A microscope's focus housing slides and swings on this upright and is clamped to it by hand. Take the step in the socket below as zero. Under it is an M30 x 1.5 thread, 18 mm deep; above it a 32.05 mm guide bore runs up 6 mm to the socket's top. The housing has a 32.04 mm bore, 60 mm long, and a clamp pad with a 5 mm nose 26 mm above its underside. It must hold anywhere from the socket's top to 206 mm above that. A cap with an M26 x 1 stub, 8 mm long, closes the upper end. The pillar takes 10 N m of bending at the socket, and bare hands touch it daily. Yearly need: 3,000.

The outside is a sliding fit over its whole length, so I start from steel tube, turn it, grind it and chrome it against hands and wear, to 31.94 mm finished. That leaves 0.10 mm of play in the housing.

It stands 265 mm above the shoulder. With the housing 206 mm above the socket, 53 of its 60 mm are still on the pillar. The lower stub is 17 mm long, 1 mm less than the socket's thread, so the shoulder seats first. A 3 mm relief behind the thread lets the tool run out. That is the weakest section, 28 mm over a 24 mm bore, and 10 N m gives only 10 MPa there, so mild steel S235 is enough. The top is threaded for the cap, with a relief at the bottom of the thread.

The model, in FreeCAD:

```python
"""Pillar, upright; z = 0 is the stub's lower end, 17 mm below the socket's step."""

import FreeCAD as App
import Part
from FreeCAD import Vector

RELIEF = 2  # width of the groove at the bottom of the cap's thread
PILLAR_D = 32
PILLAR_L = 282
PILLAR_FIT, PILLAR_BORE, PILLAR_THREAD, PILLAR_STUB = PILLAR_D - 0.06, 24, 30, 17
CAP_THREAD = 26
CAP_STUB = 8

step, edge = PILLAR_L - CAP_STUB - 3, 0.2

# threaded stub, the groove behind it, then the shaft
stub = Part.makeCylinder(PILLAR_THREAD / 2, PILLAR_STUB - 3)
stub = stub.makeChamfer(1, [e for e in stub.Edges if e.BoundBox.ZMax < 0.1])
neck = Part.makeCylinder(PILLAR_THREAD / 2 - 1, 3, Vector(0, 0, PILLAR_STUB - 3))
shaft = Part.makeCylinder(PILLAR_FIT / 2, PILLAR_L - PILLAR_STUB, Vector(0, 0, PILLAR_STUB))
shaft = shaft.makeChamfer(edge, [e for e in shaft.Edges if isinstance(e.Curve, Part.Circle)])
pillar = stub.fuse(neck).fuse(shaft)

# through bore and the cap's thread with its groove
bore = Part.makeCylinder(PILLAR_BORE / 2, PILLAR_L)
thread = Part.makeCylinder(CAP_THREAD / 2, PILLAR_L - step, Vector(0, 0, step))
groove = Part.makeCylinder((CAP_THREAD + 0.4) / 2, RELIEF, Vector(0, 0, step))

result = pillar.cut(bore).cut(thread).cut(groove)
Part.show(result)
```
